Joins a hydraulic pump to a small diesel and keeps their shafts in line. 60 a year.
- Datum: engine's mounting face, z toward the pump.
- Engine: male pilot 110 mm, 4 high; four M10 threads on a 165 circle, at 45° to the line through the pump's two screws.
- Pump: SAE A flange, male pilot 82.55 mm, 6 high; two M10 screws on a 106.4 circle, entering from the pump's side through a 14 mm flange.
- A jaw coupling 65 across lies between, from z 6 to z 96. Its hubs are fixed to their shafts before the parts are joined.
- The pump weighs 6.6 kg and hangs free; it reacts up to 47 N·m.
- Engine vibration, oil mist, heat.

The shafts run true only if the two pilot bores are concentric. So both are bored in one set-up, in a piece turned from thick 6061-T6 tube. A casting would need a pattern and would still go on the lathe, for 60 pieces a year.

The length is 105 mm. The coupling ends at 96 and the pump's pilot reaches back to 99, which leaves 3 mm between them.

The body is 130 mm outside and 110 inside. This 10 mm wall is ample for 47 N·m and a light pump, and the engine's pilot and the body share one bore. Toward the pump the bore narrows by a cone to 82.55 mm. That leaves a solid end 26 mm deep, which takes two M10 threads 22 mm long, enough for aluminium.

The engine flange is 190 mm across and 12 thick. Its screw heads clear the body by about 9 mm.

The model, in FreeCAD:

```python
"""Bell housing."""

import math
import FreeCAD as App
import Part
from FreeCAD import Vector

LUG = 12
CLEAR = {3: 3.4, 4: 4.5, 5: 5.5, 6: 6.6, 8: 9, 10: 11, 12: 13.5, 16: 17.5, 20: 22}  # clearance holes
PTO_PILOT = 110
PTO_PCD = 165
BELL_L, BELL_D, BELL_FLANGE, BELL_END, PUMP_THREAD = 105, 130, 190, 26, 22
PUMP_PILOT = 82.55
PUMP_BOLTS = 106.4


def circle_of(diameter, count, first=0):
    return [(diameter / 2 * math.cos(t), diameter / 2 * math.sin(t)) for t in (math.radians(first + 360 * k / count) for k in range(count))]


def drill(shape, starts, way, diameter, depth):
    return shape.cut([Part.makeCylinder(diameter / 2, depth, p, way) for p in starts])


def turned(*profile):
    """Revolves (radius, z) corners about z; a third number chamfers that corner."""
    points = []
    for before, c, after in zip(profile[-1:] + profile, profile, profile[1:] + profile[:1]):
        here = Vector(c[0], 0, c[1])
        if len(c) > 2:
            for p in (before, after):
                points.append(here + (Vector(p[0], 0, p[1]) - here).normalize() * c[2])
        else:
            points.append(here)
    half = Part.Face(Part.makePolygon(points + points[:1]))
    return half.revolve(Vector(0, 0, 0), Z, 360)


Z = Vector(0, 0, 1)

bell = turned((PTO_PILOT / 2, 0, 1), (BELL_FLANGE / 2, 0, 1), (BELL_FLANGE / 2, LUG, 1), (BELL_D / 2, LUG), (BELL_D / 2, BELL_L, 1),
              (PUMP_PILOT / 2, BELL_L, 1), (PUMP_PILOT / 2, BELL_L - BELL_END), (PTO_PILOT / 2, BELL_L - BELL_END - 14))
bell = drill(bell, [Vector(*p, 0) for p in circle_of(PTO_PCD, 4, 45)], Z, CLEAR[10], LUG)
bell = drill(bell, [Vector(*p, BELL_L) for p in circle_of(PUMP_BOLTS, 2)], -Z, 10, PUMP_THREAD)

result = bell
Part.show(result)
```
